Two levers in a clock's strike work each need a bearing that carries them well in front of the movement plate. Heights are from the plate's front face. A fixed steel stud, 1.95 mm in diameter, has a 4 mm shoulder at 0.8, and a cross pin whose underside is at 9.3. The lever is steel, 1.5 mm thick, with a 3 mm hole, and lies from 7.7 to 9.2. The longer of the two reaches 38 mm from the stud, and its end may not wander by more than 0.4 mm either way along the stud's axis. A coiled wire spring, 4.9 mm inside, surrounds one of the bearings. The levers rock through small angles under forces below 1 N. Make 600 a year.

The wander at the lever's end decides the length. With a bore of 2 mm the play on the stud is 0.05 mm. Over the lever's own 1.5 mm that would let the end move 1.3 mm either way. Over a pipe of 8.3 mm it is 0.05 / 8.3 × 38 = 0.23 mm, or 0.33 mm with the end play.

The pipe therefore fills the stud from 0.9 to 9.2, with 0.1 mm free at each end. It is free-cutting brass, which runs well on steel, turned and reamed in one piece.

The body is 4.5 mm across and leaves 0.2 mm all round inside the spring. At 7.7 it steps down to 3.025 mm, a press fit for the lever, and the step holds the lever square. The pipe ends flush with the lever's front.

CAD program (CadQuery, mm):

```python
"""Lever pipe. The movement plate's front face is at z = 32."""

import cadquery as cq

TIGHT = 0.025
STUD_Z = 32.9
RACK_Z = 39.7
LONG_TOP = 41.2


result = (
    cq.Workplane("XY", origin=(0, 0, STUD_Z))
    .circle(4.5 / 2)
    .extrude(RACK_Z - STUD_Z)
    .faces(">Z")
    .workplane()
    .circle((3 + TIGHT) / 2)
    .extrude(LONG_TOP - RACK_Z)
    .faces(">Z")
    .workplane()
    .hole(2)
)
```
